In a small quadcopter a battery slides in under the flight board, and this part separates the two and carries the board. Take z = 0 at the tops of four posts in the lower shell, at (±17.2, -16.5) and (±17.2, 19.3) mm, drilled for 1.7 mm screws. The board, 39.4 mm wide and reaching from y = -22 to 34.5, lies with its underside at z = 3.2 on the same screws. Socket tails hang from it inside x = ±14.5, around y = 10.3 and 28.3, and a battery plug hangs down between y = -14 and -9, with pins that reach on to y = -3.4. The battery is 28.2 mm wide with its roof at z = -0.25; it comes from +Y, often held a little high, and steps up behind y = 35.6. A thumb presses a 1.6 N switch on the board at (0, 30). We need 50,000 a year.

A flat ABS moulding does this: a 1.1 mm plate of the board's own outline, with four 4 mm standoffs that rise to z = 3.2. The same screws pass through board, standoff and plate into the posts, so the tray needs no fastening of its own.

Three windows, each 29 mm wide, let the socket tails and the plug hang through. The bars left between them keep the plate in one piece over the battery.

The rear bar does two jobs. Its underside is a 45 degree ramp, 2.5 mm high at the rear edge, which leads a battery that arrives high down into its bay. Its top reaches the board's underside just behind the switch. The bar alone is a soft backing: it hangs 14.6 mm behind the last posts on two strips of the plate, each 5.2 mm wide and 1.1 mm thick, which would yield 1.6 x 14.6³ / (3 x 2,200 x 1.15) = 0.66 mm under the switch's 1.6 N. So the board first carries the thumb by its own stiffness, and is firmly backed once the bar has come down 0.25 mm onto the battery's roof. The plate ends at y = 34.5, 1.1 mm before the battery's step.

CAD program (FreeCAD, mm):

```python
"""Board tray. Roofs the battery bay and carries the flight board.

The part's z = 0 is its underside, on the posts. BOARD_Z and TRAY_Z count from the seam of the body's shells, 0.3 mm higher.
"""

import math
import FreeCAD as App
import Part
from FreeCAD import Vector

BOARD_HALF = 19.7
BOARD_Y = (-22, 34.5)
BOARD_Z = 2.9
BOARD_SCREWS = [(17.2, -16.5), (17.2, 19.3)]
TRAY_Z, TRAY_T, TRAY_WINDOW, TRAY_RAMP = -0.3, 1.1, 14.5, 2.5  # the windows clear the tails of the arm sockets


def across_x(points):
    """The points and their images at -x."""
    return [*points, *[(-x, y) for x, y in reversed(points) if x]]


def panel(x0, x1, y0, y1, radius):
    """A plate of the tray's thickness, its upright edges rounded."""
    box = Part.makeBox(x1 - x0, y1 - y0, TRAY_T, Vector(x0, y0, 0))
    return box.makeFillet(radius, [e for e in box.Edges if e.BoundBox.ZLength > TRAY_T / 2])


def post(x, y, z0, z1, d, taper=0):
    """A round post or hole of diameter d at z0, narrowing toward z1 by the taper."""
    height = z1 - z0
    if taper:
        return Part.makeCone(d / 2, d / 2 - height * math.tan(math.radians(taper)), height, Vector(x, y, z0))
    return Part.makeCylinder(d / 2, height, Vector(x, y, z0))


def along_x(points, x0, x1):
    """A section in y, z drawn from x0 to x1."""
    corners = [Vector(x0, y, z) for y, z in points]
    return Part.Face(Part.makePolygon(corners + corners[:1])).extrude(Vector(x1 - x0, 0, 0))


def tray_ramp():
    """The wedge under the tray's rear bar, which leads the battery's nose down into the bay."""
    return along_x([(BOARD_Y[1] - TRAY_RAMP, 0), (BOARD_Y[1] + 0.3, 0), (BOARD_Y[1] + 0.3, TRAY_RAMP + 0.3)], -TRAY_WINDOW, TRAY_WINDOW)


rear, high = BOARD_Y[1], BOARD_Z - TRAY_Z
foot = rear - TRAY_RAMP

tray = panel(-BOARD_HALF, BOARD_HALF, *BOARD_Y, radius=2.5)
for y0, y1 in ((BOARD_Y[0] + 3, -2.8), (1, 16), (20, foot - 0.1)):
    tray = tray.cut(panel(-TRAY_WINDOW, TRAY_WINDOW, y0, y1, radius=1))

posts = [post(x, y, 0, high, 4, 1) for x, y in across_x(BOARD_SCREWS)]
bar = along_x([(foot, TRAY_T), (rear, TRAY_T), (rear - 0.05, high), (rear - 1.1, high), (foot, 1.5)], -TRAY_WINDOW - 1.2, TRAY_WINDOW + 1.2)  # its top meets the board's underside behind the switch
tray = tray.multiFuse(posts + [bar]).removeSplitter()

tray = tray.cut(tray_ramp())
for x, y in across_x(BOARD_SCREWS):
    tray = tray.cut(post(x, y, -1, high + 1, 1.9))

result = tray.removeSplitter()
Part.show(result)
```
